A moulded plastic lid closes the top of a robot's shoulder. This part seals it against dust on the machined rim of an aluminium casting.

Sizes lie in the rim's plane, from the shoulder axis, with x toward the arm:
- The rim's outline runs from x = -139 to 101 mm and is 87 mm to each side at x = 0. The front is half an ellipse, the rear a fuller curve (exponent 3).
- The opening runs from x = -98 to 70 mm, with end radii of 68 and 66 mm.
- The lid has the same outline and a wall of only 3 mm.
- Two M5 screws, at x = -117 and 86 mm, are all that press it down. Each passes a steel spacer 9 mm across that keeps the lid 1 mm off the rim.
- The joint is in plain view. 600 a year.

Two screws about 200 mm apart, on a thin plastic lid, cannot squeeze solid rubber evenly. A soft closed-cell foam can follow the rim with little force. It is cut from 1.5 mm sheet, and the spacers set it to 1 mm, so a third of its height is taken up whatever the screws' torque.

The outer edge is set in by 0.5 mm, so the foam does not show past the lid when it bulges. The inner edge stays 3 mm back from the opening. Between them the gasket covers the rest of the rim, which makes a broad piece that is easy to lay in place.

Two holes of 9.2 mm let the spacers stand directly on metal, with foam all round them.

The model, in build123d:

```python
"""Lid gasket."""

import math
from build123d import *

HEAD_TOP = (-139, 101, 87, 3)
GASKET_FREE = 1.5
GASKET_IN = 0.5
SPACER_D = 9
HEAD_OPENING = (-98, 70, 68, 66)
LID_WELLS = [(-117, 22), (86, 12)]


def egg(plan, z, inset=0.0):
    """Two arcs and their common tangents, level at z. plan: rear end, front end, rear radius, front radius."""
    x0, x1, r0, r1 = plan[0] + inset, plan[1] - inset, plan[2] - inset, plan[3] - inset
    lean = math.asin((r0 - r1) / (x1 - r1 - x0 - r0))
    (ax, ay), (bx, by) = [(c + r * math.sin(lean), r * math.cos(lean)) for c, r in ((x0 + r0, r0), (x1 - r1, r1))]
    return Wire([Edge.make_three_point_arc((ax, ay, z), (x0, 0, z), (ax, -ay, z)), Edge.make_line((ax, -ay, z), (bx, -by, z)),
                 Edge.make_three_point_arc((bx, -by, z), (x1, 0, z), (bx, by, z)), Edge.make_line((bx, by, z), (ax, ay, z))])


def oval(z, rear, front, half, full, inset=0.0):
    """A level section of the shoulder head: round in front, fuller at the rear."""
    rear, front, half, points = rear + inset, front - inset, half - inset, []
    for k in range(13):
        c, s = math.cos(k * math.pi / 12), math.sin(k * math.pi / 12)
        long, n = (front, 2) if c > 0 else (-rear, full)
        r = (abs(c) ** n + abs(s) ** n) ** (-1 / n)
        points.append((long * r * c, half * r * s))
    ring = [Vector(x, -y, z) for x, y in points[:0:-1]] + [Vector(x, y, z) for x, y in points[:-1]]
    return Wire([Edge.make_spline(ring + ring[:1], [Vector(0, -1, 0) * half * math.pi / 12] * 2, parameters=list(range(25)), scale=False)])


LID_SCREWS = [(x, 0) for x, d in LID_WELLS]

with BuildPart() as gasket:
    extrude(Face(oval(0, *HEAD_TOP, GASKET_IN), [egg(HEAD_OPENING, 0, -3)]), GASKET_FREE, (0, 0, 1))
    with Locations(LID_SCREWS):
        Hole(SPACER_D / 2 + 0.1)

result = gasket.part
```
